At the back of a rack console's drawer, a housing hides two lid hinges and the leads that cross into the lid. With the drawer 38 mm out, measure from centre plane (x), rack face (y, rearward) and frame underside (z).

The hinge bodies fill y=283.5 to 308.5 up to z=39.5 inside x=±205.8, each with an M3 thread on top at x=±199, y=304.5. Their top edge is rounded at 4 mm in front and square behind. The deck in front is at z=16; the drawer's rear wall, at y=309, has M3 threads at z=9, x=-192, 0 and 170.

The lid turns 120° about y=296, z=32, and its cable tongue, x=-139.5 to -81.5, reaches 7 mm past that axis. Leads enter from behind at x=-180 to -158, below z=26, and an upright stud, up to z=11, stands behind at x=-112, y=329, in the way of a housing pushed on from the rear. A fixed wall stands at y=349; shutting moves the drawer 38 mm back, so on the drawer's measures given here that wall comes to y=311. It bears no weight, only knocks, and 3,000 are made yearly.

Only 1 mm is left above the hinges if the drawer is to stay low, and 2 mm between its rear wall and the fixed one. A folded hood of 1 mm DC01 suits both: top at z = 40.5, rear face at y = 310, with 1 mm to spare behind. Left square, though, the hinges' rear top edge would bite 0.12 mm into the rear bend, whose inside radius is 1 mm. So I ask the hinges' designer for a 0.5 mm chamfer on that edge: their flat top then ends at y = 308, just where the bend begins. The housing is drawn for hinges with that chamfer.

The front wall comes down to the deck. The rear wall is longer, down to z = 3, because it overlaps the drawer's wall and takes its three screws. Two more go down into the hinges and tie their tops together. All five are countersunk, since heads would use up the little room there is.

The tongue's swing decides the big notch, x = -142 to -79, which gives it 2.5 mm a side. It cuts the front wall away to the bottom and opens the top and the upper rear wall. Two smaller notches in the rear wall pass the leads and the stud. The part is laser cut, folded and powder coated.

The part in FreeCAD (millimetres):

```python
"""Hinge housing."""

import FreeCAD as App
import Part
from FreeCAD import Vector
import math

SIDES = (-1, 1)
T = 1.0
GAP = 0.3  # a side between nested shells, for their powder and the brake's scatter
CLEAR = 3.4
SINK = 4.8
FLOOR = 1  # the drawer's underside, which keeps clear of the unit below
CHANNEL_X = 219.5
SLIDE_W = 12.7
TRAY_X = CHANNEL_X - SLIDE_W
TRAY_Y1 = 309
INNER_X = TRAY_X - T
DECK_Z = 16
HINGE_Y = 296
HINGE_Z = 32
HOUSING_Y0, HOUSING_Y1, HOUSING_Z, NOTCH = HINGE_Y - 14, TRAY_Y1 + T, 40.5, (-142, -79)
LOOM_NOTCH = (-180, -158)

FOOT_HOLE = (199, 8.5)
HOUSING_SCREWS = [(s * FOOT_HOLE[0], HINGE_Y + FOOT_HOLE[1]) for s in SIDES]
REAR_SCREWS = [(9, x) for x in (-192, 0, 170)]  # z, x
CLIP_STUD_X = -112


def block(xs, ys, zs):
    """A box between two values on each axis."""
    size = [abs(b - a) for a, b in (xs, ys, zs)]
    return Part.makeBox(*size, Vector(min(xs), min(ys), min(zs)))


def csk_hole(point, direction):
    """A screw hole with a 90 degree countersink, from the surface inwards."""
    hole = Part.makeCylinder(CLEAR / 2, 3, point, direction)
    return hole.fuse(Part.makeCone(SINK / 2, 0, SINK / 2, point, direction))


half = INNER_X - GAP
bend_z = HOUSING_Z - 2 * T
front, rear = HOUSING_Y0 + 2 * T, HOUSING_Y1 - 2 * T  # centres of the bends


def polyline(*points):
    """Straight lines through (y, z) points of the profile."""
    return Part.makePolygon([Vector(-half, y, z) for y, z in points]).Edges


def bend(y, radius, side):
    """A quarter circle from the wall on one side up to the top."""
    d = radius * math.sqrt(0.5)
    return Part.Arc(
        Vector(-half, y + side * radius, bend_z),
        Vector(-half, y + side * d, bend_z + d),
        Vector(-half, y, bend_z + radius),
    ).toShape()


profile = Part.Wire([
    bend(front, 2 * T, -1),
    *polyline((front, HOUSING_Z), (rear, HOUSING_Z)),
    bend(rear, 2 * T, 1),
    *polyline(
        (HOUSING_Y1, bend_z),
        (HOUSING_Y1, FLOOR + 2),
        (HOUSING_Y1 - T, FLOOR + 2),
        (HOUSING_Y1 - T, bend_z),
    ),
    bend(rear, T, 1),
    *polyline((rear, HOUSING_Z - T), (front, HOUSING_Z - T)),
    bend(front, T, -1),
    *polyline(
        (HOUSING_Y0 + T, bend_z),
        (HOUSING_Y0 + T, DECK_Z),
        (HOUSING_Y0, DECK_Z),
        (HOUSING_Y0, bend_z),
    ),
])
housing = Part.Face(profile).extrude(Vector(2 * half, 0, 0))

cuts = [
    block(NOTCH, (HOUSING_Y0, HOUSING_Y1), (HINGE_Z - 3, HOUSING_Z)),
    block(NOTCH, (HOUSING_Y0, HINGE_Y), (0, HOUSING_Z)),
    block(LOOM_NOTCH, (TRAY_Y1, HOUSING_Y1), (0, 26)),
    block([CLIP_STUD_X + 3 * s for s in SIDES], (TRAY_Y1, HOUSING_Y1), (0, 12)),  # passes the clip's stud
]
cuts += [csk_hole(Vector(x, y, HOUSING_Z), Vector(0, 0, -1)) for x, y in HOUSING_SCREWS]
cuts += [csk_hole(Vector(x, HOUSING_Y1, z), Vector(0, -1, 0)) for z, x in REAR_SCREWS]
for tool in cuts:
    housing = housing.cut(tool)

result = housing.removeSplitter()
Part.show(result)
```
